The top cover of our AGV rests on two lengthwise tubes, and each tube needs two supports off the frame. That makes four per vehicle, 800 a year.

Take the top edge of the 6 mm side rail as datum. The support is welded to the rail's outer face, which is plain for at least 50 mm below that edge. The tube's underside is 77.2 mm above it. The tube is 25 mm wide, its centreline 7.5 mm out from the rail's face. An M8 screw comes down through the tube on that line and reaches 14 mm below it.

If a person steps on the cover's front, the front support takes 2.3 kN down and the rear one 1.1 kN up. With the tubes off, the same four points lift the 185 kg vehicle by eye bolts; allow for only two of them carrying.

Pulled straight up, two eye bolts sharing 185 kg take 0.9 kN each, less than the 1.1 kN pull from a person on the cover. Neither is much for steel, so the thread and the weld decide the size.

The pull has to stay straight up: lift with a spreader frame that holds each sling upright, never with slings run to one hook. An M8 eye bolt's collar is 20 mm across and overhangs the 15 mm bar described below by 2.5 mm each side, so a slanting pull would bend the bolt's shank.

A plain bar of S235, 15 × 30 mm, does the job. Set against the rail, 15 mm puts its middle on the tube's centreline, so the load comes straight down the post. It also leaves 3.5 mm of steel each side of the M8 thread. The 30 mm runs along the rail and gives the tube a seat.

The post is 109.7 mm long: 77.2 mm above the rail and 32.5 mm lapped against it for welding. The 2.3 kN gives only 5 MPa of direct compression in the bar.

It is laser-cut from 15 mm plate. The thread is tapped after welding, 18 mm deep, so the 14 mm of screw doesn't bottom.

The model, in build123d:

```python
"""Deck post, the support under the cover's tubes. With the tubes off, its thread takes an eye bolt to lift the vehicle.

The origin is the middle of its foot, 32.5 below the rail's top edge; x runs square to the rail, y along it, z up.
DECK_TOP and DECK_POST_Z are heights above the floor."""

from build123d import *

DECK_TOP = 294
DECK_WALL = 4.3
DECK_POST_W = 30
DECK_POST_T = 15
DECK_POST_Z = 140
BEARER = (25, 40)
BEARER_Z = DECK_TOP - DECK_WALL - BEARER[1]
PITCH = {3: 0.5, 4: 0.7, 5: 0.8, 6: 1, 8: 1.25, 10: 1.5}
UP = (Align.CENTER, Align.CENTER, Align.MIN)
DOWN = (Align.CENTER, Align.CENTER, Align.MAX)


def level(z):
    return Plane.XY.offset(z)


def bore(face, spots, diameter, depth):
    with Locations(face), Locations(*spots):
        Cylinder(diameter / 2, depth, align=DOWN, mode=Mode.SUBTRACT)


def cone(face, spots, mouth, foot, depth):
    with Locations(face), Locations(*spots):
        Cone(foot / 2, mouth / 2, depth, align=DOWN, mode=Mode.SUBTRACT)


def blind(face, spots, diameter, depth):
    """A drilled hole that ends in the drill's point."""
    bore(face, spots, diameter, depth)
    cone(face.offset(-depth), spots, diameter, 0, 0.3 * diameter)


def tapped(face, spots, size, depth):
    """A blind thread, drilled two pitches deeper."""
    blind(face, spots, round(size - PITCH[size] + 0.01, 1), depth + 2 * PITCH[size])
    bore(face, spots, size, depth)


HERE = [(0, 0)]

height = BEARER_Z - DECK_POST_Z
with BuildPart() as part:
    Box(DECK_POST_T, DECK_POST_W, height, align=UP)
    tapped(level(height), HERE, 8, 18)

result = part.part
```
